Design the fitting that joins a 10 × 5 mm braided rubber hose to a pump's valve head and carries air at up to 11 bar. The head offers a flat end face, 14.6 mm across, round a 10.4 mm bore with a lead-in, much deeper than needed; an 8 × 1.5 mm O-ring seals there. A nut with an M16×1 thread slides over the fitting from the hose side. It clamps on a face 2 mm above the head's end, and its opening there is 10.9 mm. The nut's throat squeezes the hose between 6 and 8.5 mm above that face. The air passage should be close to 3 mm, and 100,000 pieces are wanted each year.

A flange in the middle separates the two jobs. It is 2 mm thick and 14.4 mm across, which passes through the nut's thread and still gives the nut a ledge to press on.

Below it, a 6 mm spigot carries the O-ring in a groove with an 8 mm root. In the 10.4 mm bore the cord is squeezed from 1.5 to 1.2 mm, or 20%. Above it, a 10 mm barb rises from a 5.2 mm neck to a 6.8 mm peak, 6.3 mm from the flange and so inside the nut's throat. Its end tapers to 4.6 mm to start the hose.

The bore narrows from 3.3 to 2.9 mm for draft and leaves about 1 mm of wall at the neck. Acetal is moulded in a split tool that forms barb and groove, with a core pin through the middle.

The part in OpenSCAD (millimetres):

```openscad
// Hose tail.

$fn = 96;

RIB_DRAFT = 0.6;
GLAND_W = 2.2;
LAND = 1.05;
SMALL_ROOT = 4;
SMALL_LAND = SMALL_ROOT + LAND;
HOSE_BORE = 5;
BARB_D = 6.8;
BARB_L = 10;
AIR_D = 3;
TAIL_D = 14.4;
TAIL_FLANGE = 2;
TAIL_L = 6;
TAIL_SEAL = -2.8;

// Half section of an O-ring groove centred at z.
function gland(root, land, z) =
    let (half = GLAND_W / 2)
    [[land, z - half - 0.1], [root, z - half], [root, z + half], [land, z + half + 0.1]];

// Half section of a barb for hose of 5 mm bore.
function barb(z) =
    [[HOSE_BORE / 2 + 0.1, z], [HOSE_BORE / 2 + 0.1, z + 6], [BARB_D / 2, z + 6.3], [2.3, z + BARB_L]];

bore_r = (AIR_D + 0.3) / 2;
bore_top_r = bore_r - (TAIL_L + TAIL_FLANGE + BARB_L) * tan(RIB_DRAFT);

module tail() {
    rotate_extrude()
        polygon([
            [bore_r, -TAIL_L],
            [SMALL_LAND - 0.5, -TAIL_L],
            [SMALL_LAND, 0.7 - TAIL_L],
            each gland(SMALL_ROOT, SMALL_LAND, TAIL_SEAL),
            [SMALL_LAND, 0],
            [TAIL_D / 2, 0],
            [TAIL_D / 2, TAIL_FLANGE],
            each barb(TAIL_FLANGE),
            [bore_top_r, TAIL_FLANGE + BARB_L],
        ]);
}

tail();
```
